- Drives one rubber-treaded belt of a window cleaning robot.
- Belt: T5 profile, 18 mm wide, wrapped half round. One turn must move it 100 mm. Pull up to 57 N.
- Datum: the belt's middle plane. The gearbox's output is a 7 mm square with 0.5 mm corner radii, tapering 0.6° a side, from 10.8 mm on the inner side, where its 10 mm journal ends, to 2 mm past the middle. Torque 0.43 N m, 0.9 at peak.
- A fixed 3 mm steel pin runs right through on the axis.
- Side walls at 11 mm either way. The outer belt flange is a separate ring with a spigot 23.6 mm across and 3 mm long, which needs a seat in this part.
- The wheel slides on from the outer side. About 44 rpm, damp air.
- 80,000 a year.

A travel of 100 mm at 5 mm pitch means 20 teeth. They are 18.6 mm wide on a 31 mm rim, and ten are in mesh. I mould the wheel in acetal: it wears well on the pin and holds its size in damp air.

Only the inner flange, 34 mm across, is part of the wheel. The outer side stays open, so the belt slides on and the core comes straight out. That leaves a 24 mm hollow, whose mouth takes the loose flange's spigot, and a rim about 2 mm thick under the tooth gaps. Four ribs of 1.4 mm tie rim to hub.

The socket is 7.2 mm square and tapers with the shaft, which enters 12.8 mm. At 0.9 N m the pressure at its edges is about 900 / (4 x 3.5²/3 x 12.8), or 4 MPa. A hub 11 mm square surrounds it. Beyond the socket a 3.15 mm bore runs on the pin. Both hub ends stop 0.2 mm short of the walls.

The model, in CadQuery:

```python
"""Drive wheel."""

import math
import cadquery as cq

WALL = 2
LOW_DRAFT = 0.6
PLAY = 0.2
BELT_W = 18
WHEEL_TEETH = 20
WHEEL_D, WHEEL_GROOVE, WHEEL_BORE, WHEEL_FLANGE, WHEEL_FLANGE_T = 31, (3.3, 2.1, 1.5), 24, 34, 1.2
WHEEL_RIBS = 4
WHEEL_RIB_T = 1.4
WHEEL_END = BELT_W / 2 + 0.3
WELL_SIDE = 11
PIN_BORE = 3.15
HUB_D = 6.5
JOURNAL_D = 10
SQUARE = 7
SQUARE_END = -2


def level(z):
    return cq.Workplane("XY", origin=(0, 0, z))


def lean(height, angle=LOW_DRAFT):
    """How far a wall of that height leans."""
    return abs(height) * math.tan(math.radians(angle))


def post(d, root, tip):
    """A round boss or cored hole, d across at its tip and drafted toward its root."""
    return level(root).circle(d / 2 + lean(tip - root)).extrude(tip - root, taper=LOW_DRAFT)


def rod(d, z0, z1):
    """A plain cylinder from z0 to z1."""
    return level(z0).circle(d / 2).extrude(z1 - z0)


def rounded_square(side, radius):
    return cq.Sketch().rect(side, side).vertices().fillet(radius)


def toothed_wheel():
    """Rim, inner flange, ribs and hub of a T5 wheel, cored from the outer side."""
    mouth, floor, deep = WHEEL_GROOVE
    # the grooves widen as the teeth lean in toward the outer side
    groove = (
        level(-WHEEL_END)
        .polyline([(-deep, -floor / 2), (deep, floor / 2 - mouth), (deep, mouth - floor / 2), (-deep, floor / 2)])
        .close()
        .offset2D(lean(2 * WHEEL_END), "intersection")
        .extrude(2 * WHEEL_END, taper=LOW_DRAFT)
    )
    grooves = (
        cq.Workplane("XY")
        .polarArray(WHEEL_D / 2, 0, 360, WHEEL_TEETH)
        .eachpoint(lambda loc: groove.val().moved(loc))
    )
    ribs = (
        level(WHEEL_END)
        .polarArray((WHEEL_BORE + HUB_D) / 4, 0, 360, WHEEL_RIBS)
        .rect((WHEEL_BORE - HUB_D) / 2 + 2, WHEEL_RIB_T)
        .extrude(SQUARE_END - WHEEL_END, taper=LOW_DRAFT)
    )
    return (
        level(WHEEL_END)
        .circle(WHEEL_D / 2 + lean(WHEEL_END))  # at its size under the middle of the belt
        .extrude(-2 * WHEEL_END, taper=LOW_DRAFT)
        .cut(grooves)
        .union(rod(WHEEL_FLANGE, WHEEL_END, WHEEL_END + WHEEL_FLANGE_T))
        .cut(post(WHEEL_BORE - 2 * lean(2 * WHEEL_END), -WHEEL_END, WHEEL_END - 0.6))
        .union(ribs)
        .union(post(HUB_D, WHEEL_END, PLAY - WELL_SIDE))
    )


boss = (
    level(WHEEL_END)
    .placeSketch(rounded_square(SQUARE + 4, 2))
    .extrude(SQUARE_END - WALL - WHEEL_END, taper=LOW_DRAFT)
)
socket = (  # the socket for the gearbox's square
    level(WELL_SIDE - PLAY)
    .placeSketch(rounded_square(SQUARE + PLAY, 0.5))
    .extrude(SQUARE_END - WELL_SIDE, taper=LOW_DRAFT)
)

result = (
    toothed_wheel()
    .union(boss)
    .union(rod(JOURNAL_D + 2, WHEEL_END, WELL_SIDE - PLAY))
    .cut(socket)
    .cut(rod(PIN_BORE, -WELL_SIDE, SQUARE_END))
)
```
